With a 2.5 mm hex key and at most 0.1 N m, the user turns this part to slide a lens holder 2.5 mm in half a turn. It sits in a 7.5 mm recess, 1.2 mm deep, from whose floor all depths are taken: a 6 mm reamed bore, its mouth flared to 6.6 mm at 60 degrees to lead the O-ring in, runs to 10.05 mm, a screw's 2 mm dog crosses it at 2.3 mm with its tip 2.3 mm from the bore's axis to keep the part in, and beyond lies the holder's cross slot, 2.55 mm wide with its floor at 11.5 mm. A 3.5 x 1.5 mm O-ring on the part must supply drag, the exposed end is wiped with ethanol, and 2,000 a year are required.

Half a turn for 2.5 mm calls for a pin 1.25 mm off centre. At 2.5 mm diameter it reaches 2.5 mm from the axis, inside the 5.95 mm journal's outline, so the part passes through its bore from outside. The pin's tip stops 0.25 mm above the slot's floor.

Stainless 303 cuts freely and needs no plating to stand ethanol. The part is turned from bar, the socket broached and the pin milled.

A 7 mm head rests on the recess floor and stops inward travel. Below it, a 4.4 mm neck clears the dog's tip by 0.1 mm, and the neck's end catches the dog after 0.25 mm of outward travel. The O-ring's groove is 3.6 mm across and leaves 1.2 mm for the 1.5 mm cord, a squeeze of one fifth. The shaft is thinnest at that groove, and 0.1 N m puts only 11 MPa of shear on it.

The part in FreeCAD (millimetres):

```python
"""Focus eccentric."""

from math import cos, radians, sin, tan

import FreeCAD as App
import Part
from FreeCAD import Vector

CHAMFER = 0.3
BREAK = 0.15
JOURNAL_BORE = 6  # H7
HEAD_D, HEAD_H = 7, 2.2
KEY_AF, SOCKET_DEPTH, SOCKET_MOUTH = 2.5, 2, 3  # ISO 2936 hex key
SOCKET_AF = KEY_AF + 0.05  # 2.52 to 2.58, as in ISO 4762
PILOT_DEPTH, PILOT_POINT = 2.5, 140  # chip room under the hexagon
JOURNAL_D, JOURNAL_L = JOURNAL_BORE - 0.05, 9.8
NECK_D, NECK_L = 4.4, 3.55  # its flank is 0.25 clear of the keeper's dog
PIN_D, PIN_L, THROW = 2.5, 1.45, 1.25  # stroke 2.5; the tip is 0.25 off the slot's floor
GLAND_D, GLAND_W, GLAND_Z = 3.6, 2, -6.3  # squeezes the O-ring's cord by a fifth
PILOT_TIP = PILOT_DEPTH + SOCKET_AF / 2 / tan(radians(PILOT_POINT / 2))


def section(*points):
    """Half section from (diameter, z) corners."""
    corners = [Vector(d / 2, 0, z) for d, z in points]
    return Part.Face(Part.makePolygon(corners + corners[:1]))


def hexagon(z, across_flats):
    """Outline of a hex key's socket at height z."""
    r = across_flats / 2 / cos(radians(30))
    corners = [Vector(r * cos(radians(a)), r * sin(radians(a)), z) for a in range(0, 360, 60)]
    return Part.Face(Part.makePolygon(corners + corners[:1]))


eccentric = section(
    (0, -JOURNAL_L), (JOURNAL_D - 2 * CHAMFER, -JOURNAL_L), (JOURNAL_D, -JOURNAL_L + CHAMFER),
    (JOURNAL_D, GLAND_Z - GLAND_W / 2), (GLAND_D, GLAND_Z - GLAND_W / 2),
    (GLAND_D, GLAND_Z + GLAND_W / 2), (JOURNAL_D, GLAND_Z + GLAND_W / 2),
    (JOURNAL_D, -NECK_L), (NECK_D, -NECK_L), (NECK_D, 0),
    (HEAD_D, 0), (HEAD_D, HEAD_H - CHAMFER), (HEAD_D - 2 * CHAMFER, HEAD_H),
    (SOCKET_MOUTH, HEAD_H), (SOCKET_AF, HEAD_H - (SOCKET_MOUTH - SOCKET_AF) / 2),
    (SOCKET_AF, HEAD_H - PILOT_DEPTH), (0, HEAD_H - PILOT_TIP),
).revolve(Vector(0, 0, 0), Vector(0, 0, 1), 360)
eccentric = eccentric.cut(hexagon(HEAD_H, SOCKET_AF).extrude(Vector(0, 0, -SOCKET_DEPTH)))

pin_end = -JOURNAL_L - PIN_L
pin = Part.makeCylinder(PIN_D / 2, PIN_L, Vector(THROW, 0, pin_end))
pin = pin.makeChamfer(BREAK, [e for e in pin.Edges if abs(e.CenterOfMass.z - pin_end) < 1e-3])

result = eccentric.fuse(pin).removeSplitter()
Part.show(result)
```
